A scanning lidar stands on top of a robot's front cover, and a plate has to carry it from the metal bridge below. The bridge's flat top lies 6 mm under the cover's outer face and has a 28 mm cable hole on the lidar's axis; it can be tapped M3 to suit. The cover's opening is 99.6 mm square with corners of 6.8 mm radius, and the plate shows in it, so it should finish level and look tidy. The lidar has an 83 mm round base with four M3 threads, 6 mm deep, on a 60 mm circle. Its two plugs, together 11 × 16 mm, hang from the middle of the base. One plate per robot makes 100 a year.

The plate fills the gap between bridge and cover face, so it is 6 mm thick and finishes level. At 98 mm square with 6 mm corners it leaves an even 0.8 mm joint round it. I laser-cut it from 6061-T6, countersink it, and anodise it black because it shows.

The lidar is fixed first, by M3 screws from below. Their heads are countersunk, so the plate still lies flat on the bridge.

Four more countersunk M3 screws go down into the bridge on a 72 mm square. They lie 51 mm from the axis, outside the 83 mm base, so a technician can take out lidar and plate together without disturbing the lidar's own screws.

A 24 mm hole in the middle passes both plugs: their far corners are 9.7 mm from the axis, against the hole's 12 mm radius.

The part in CadQuery (millimetres):

```python
"""Lidar plate."""

import math
import cadquery as cq


def grid(dx, dy, x=0, y=0):
    """The corners of a rectangle about (x, y); two points if one side is 0."""
    return sorted({(x + i * dx / 2, y + j * dy / 2) for i in (-1, 1) for j in (-1, 1)})


def circle_of(d, count, first=45):
    return [(d / 2 * math.cos(a), d / 2 * math.sin(a)) for a in (math.radians(first + 360 * k / count) for k in range(count))]


CLEAR = {3: 3.4, 4: 4.5, 5: 5.5, 6: 6.6}
SINK = {3: 7.0, 4: 9.2, 5: 11.4, 6: 13.7}  # ISO 10642 heads lie just under the face
DECK_Z = 285
COVER_WALL = 3
COVER_PAD = (60, 15, 3)
PAD_Z = DECK_Z - COVER_WALL - COVER_PAD[2]
LIDAR_PLATE = 98
LIDAR_PLATE_T = DECK_Z - PAD_Z
LIDAR_PLATE_R = 6
LIDAR_PLATE_SCREWS = grid(72, 72)
LIDAR_SCREWS = circle_of(60, 4, 0)
LIDAR_CABLE_HOLE = 24

plate = (
    cq.Workplane("XY")
    .box(LIDAR_PLATE, LIDAR_PLATE, LIDAR_PLATE_T, centered=(True, True, False))
    .edges("|Z")
    .fillet(LIDAR_PLATE_R)
    .faces(">Z")
    .workplane(origin=(0, 0, LIDAR_PLATE_T))
    .hole(LIDAR_CABLE_HOLE)
    .pushPoints(LIDAR_PLATE_SCREWS)
    .cskHole(CLEAR[3], SINK[3], 90)
    .faces("<Z")
    .workplane(origin=(0, 0, 0))
    .pushPoints(LIDAR_SCREWS)
    .cskHole(CLEAR[3], SINK[3], 90)
)

result = plate
```
